Around the front left propeller of a toy quadcopter runs a lit guard, and this is its glowing upper part. Measure from the rotor's axis: x outboard, y aft, z up from the ground. The fuselage fixes the upper face, which passes z 30.5 at the axis, falls 7.5° outboard and rises 1° aft. It also fixes a round opening of 26 mm radius, and takes the guard's ends at x −24.8 (aft of y 13) and x −25.5 (forward of y −12.5); between them an arm passes. A flat carrier closes the guard 4.9 mm under the face. On it stands a flexible lamp strip, 2.5 mm high, at 28.8 mm radius, with lamps at −126, −46, 34 and 114°; its leads leave at y 28 through the aft end. Screws of 1.4 x 4 mm come from below at (21.8, 23.3) and (20.5, −27.5), their heads seated 5.3 mm under the face; there the carrier has cups, 3.3 mm wide inside, whose floors lie 4.6 mm under the face. Stay within 40 mm of the axis each way. It gets knocked against walls; 100,000 a year.

The light has to spread and the shell has to survive walls. Milky PP does both, injection moulded with 0.7 mm walls. Only the two tips beside the arm are solid, 2.7 mm thick; they set the cooling time and may sink. It is a box open at the bottom, with the carrier as its floor.

The outline is four-cornered, with radii of 14 and 17 mm outboard, and the lamps face out toward the corners, where there is some distance for the light to spread. Outer edges are rounded by 1.2 mm and the mouth of the opening by 0.8 mm, as hands and walls touch both.

At each lamp a 0.7 mm rib comes down from the roof and stops 0.15 mm above the strip, so the strip can't climb off the carrier. Two 3 mm bosses reach down to 4.6 mm under the face. Their 1.1 mm pilots take 3.3 mm of each screw, 2.2 mm of it full thread and the rest its point, and stop short of the skin.

A notch 2.2 mm wide in the aft end lets the leads out. The walls lean 1° to leave the mould.

The part in FreeCAD (millimetres):

```python
"""Front left diffuser."""

import math

import FreeCAD as App
import Part
from FreeCAD import Vector

THIN = 0.7  # PP pieces
DRAFT = 1.0
RIB_DRAFT = 0.6  # screw bosses
SHUT_OFF = 3.0  # edges of notches and windows, along which the mould's halves shut on each other
GAP = 0.15  # between the ribs and the lamp strip
PILOT_D = 1.1
BOSS_D = 3.0
BELLY = 16
OPENING_R = 26
GUARD_WALL, GUARD_EDGE_R, MOUTH_R = THIN, 1.2, 0.8
BOSS_DOWN = 4.6
STRIP_R = 28.8
STRIP_W = 2.5
LAMPS = 4
LAMP_PITCH = 80

# the front rotor's guard
TOP, RISE, RAKE, DEPTH = 30.5, -7.5, 1, 5.6
CORNERS = ((-30, 36.4, 0), (29, 29.3, 14), (33, -43, 17), (-20, -26.6, 4), (-30, -10, 0))
WIDE, NARROW = (-24.8, 13), (-25.5, -12.5)
SCREWS = ((21.8, 23.3), (20.5, -27.5))
LEAD = 28
LAMP = -126

ORIGIN, UP = Vector(0, 0, 0), Vector(0, 0, 1)


def tan(degrees):
    return math.tan(math.radians(degrees))


def outline(corners, inset, z):
    """A polygon of (x, y) or (x, y, radius) corners, moved inward by inset: the start, centre and end of each corner's arc."""
    turn = math.copysign(1, sum(a[0] * b[1] - b[0] * a[1] for a, b in zip(corners, [*corners[1:], corners[0]])))
    corners, arcs = corners[::int(turn)], []
    for before, here, after in zip([corners[-1], *corners], corners, [*corners[1:], corners[0]]):
        a, b = (Vector(p[1] - q[1], q[0] - p[0], 0).normalize() for p, q in ((before, here), (here, after)))
        radius = here[2] - inset if len(here) > 2 and here[2] else 0
        centre = Vector(here[0], here[1], z) + (a + b) * ((inset + radius) / (1 + a.dot(b)))
        arcs.append((centre - a * radius, centre, centre - b * radius))
    return arcs


def drafted(corners, z0, z1, level, angle=DRAFT, inset=0.0):
    """A prism from z0 to z1 that has the outline at level, and narrows upward by angle."""
    low, high = (outline(corners, inset + (z - level) * tan(angle), z) for z in (z0, z1))
    faces = []
    for i, (start, centre, end) in enumerate(low):
        after = (i + 1) % len(low)
        if (end - start).Length > 0.001:
            sweep = math.degrees((start - centre).getAngle(end - centre))
            faces.append(Part.LineSegment(start, high[i][0]).toShape().revolve(centre, UP, sweep))
        faces.append(Part.Face(Part.makePolygon([end, low[after][0], high[after][0], high[i][2], end])))
    caps = []
    for z in (z0, z1):
        edges = [e for f in faces for e in f.Edges if abs(e.CenterOfMass.z - z) < 0.001]
        caps.append(Part.Face(Part.Wire(Part.sortEdges(edges)[0])))
    return Part.makeSolid(Part.makeShell(faces + caps))


def post(x, y, d, z0, z1, level=None, angle=RIB_DRAFT):
    """A round post or hole from z0 to z1 that is d across at level (its top), and narrows upward by angle."""
    level = z1 if level is None else level
    r0, r1 = (d / 2 + (level - z) * tan(angle) for z in (z0, z1))
    base = Vector(x, y, z0)
    return Part.makeCone(r0, r1, z1 - z0, base) if angle else Part.makeCylinder(d / 2, z1 - z0, base)


def guard_z(x, y, down=0.0):
    return TOP - down + x * tan(RISE) + y * tan(RAKE)


def guard_slab(upper, lower):
    """All the space between two depths under the guard's face."""
    points = [Vector(x, y, guard_z(x, y, lower)) for x, y in ((-60, -60), (60, -60), (60, 60), (-60, 60), (-60, -60))]
    return Part.Face(Part.makePolygon(points)).extrude(Vector(0, 0, lower - upper))


def guard_prism(inset=0.0, short=0.0):
    """The guard's plan, drawn up with draft: its outline, less the opening and the bight between its roots."""
    (wide_x, wide_y), (narrow_x, narrow_y) = WIDE, NARROW
    level = TOP - DEPTH
    wide_y, narrow_y = wide_y + short, narrow_y - short
    bight = [(-40, 50), (wide_x, 50), (wide_x, wide_y), (-10, wide_y), (-10, narrow_y), (narrow_x, narrow_y), (narrow_x, -50), (-40, -50)]
    prism = drafted(CORNERS, BELLY, 52, level, DRAFT, inset)
    prism = prism.cut(drafted(bight, BELLY - 1, 53, level, -DRAFT, -inset))
    opening = post(0, 0, 2 * (OPENING_R + inset), BELLY - 1, 53, level, -DRAFT)
    return prism.cut(opening.rotated(ORIGIN, UP, 180))  # the cone's seam lies in the bight


def guard_layer(upper, lower, inset=0.0, short=0.0):
    """The slice of the guard between two depths under its face."""
    return guard_prism(inset, short).common(guard_slab(upper, lower))


def rim_edges(part, down=0.0):
    """The edges of a guard's face: those of its opening, and those of its outline without the roots' ends."""
    edges = [e for e in part.Edges if all(abs(p.z - guard_z(p.x, p.y, down)) < 0.001 for p in e.discretize(3))]
    mouth, ends = [], []
    for e in edges:
        if isinstance(e.Curve, Part.Line):
            continue
        middle = e.discretize(3)[1]
        if math.hypot(middle.x, middle.y) < OPENING_R + 1.2:
            mouth.append(e)
        else:
            ends += [v.Point for v in e.Vertexes]
    return mouth, [e for e in edges if any((v.Point - p).Length < 0.01 for v in e.Vertexes for p in ends)]


def lead_notch():
    """The way for the lamp leads through the end of the wide root"""
    x, z = WIDE[0], guard_z(WIDE[0], LEAD, DEPTH - THIN)
    corners = [(x - 1, LEAD - 1.1), (x + 1.5, LEAD - 1.1), (x + 1.5, LEAD + 1.1), (x - 1, LEAD + 1.1)]
    return drafted(corners, z - 2, z + 2.4, z + 1, SHUT_OFF)


def lamp_angles():
    return [LAMP + k * LAMP_PITCH for k in range(LAMPS)]


def diffuser():
    part = guard_layer(0, DEPTH - THIN)
    part = part.makeFillet(GUARD_EDGE_R, rim_edges(part)[1])
    part = part.makeFillet(MOUTH_R, rim_edges(part)[0])

    room = guard_layer(GUARD_WALL, DEPTH + 1, GUARD_WALL, short=2)
    room = room.makeFillet(GUARD_EDGE_R - GUARD_WALL, rim_edges(room, GUARD_WALL)[1])
    part = part.cut(room).cut(lead_notch())

    # ribs that keep the lamp strip down on the carrier
    slope = math.sqrt(1 + tan(RISE) ** 2 + tan(RAKE) ** 2)
    rib_slab = guard_slab(GUARD_WALL - 0.1, DEPTH - THIN - (STRIP_W + GAP) * slope)
    for angle in lamp_angles():
        rib = Part.makeBox(STRIP_R + 0.9 - (OPENING_R + 0.5), THIN, 52 - BELLY, Vector(OPENING_R + 0.5, -THIN / 2, BELLY))
        part = part.fuse(rib.rotated(ORIGIN, UP, angle).common(rib_slab))
    part = part.removeSplitter()

    for x, y in SCREWS:
        z = guard_z(x, y, BOSS_DOWN)
        boss = post(x, y, BOSS_D, z, z + 6, z, -RIB_DRAFT).common(guard_slab(THIN / 2, BOSS_DOWN + 1))
        part = part.fuse(boss).removeSplitter()
        part = part.cut(post(x, y, PILOT_D, z - 1, guard_z(x, y, THIN + 0.1), angle=0))
    return part


result = diffuser()
Part.show(result)
```
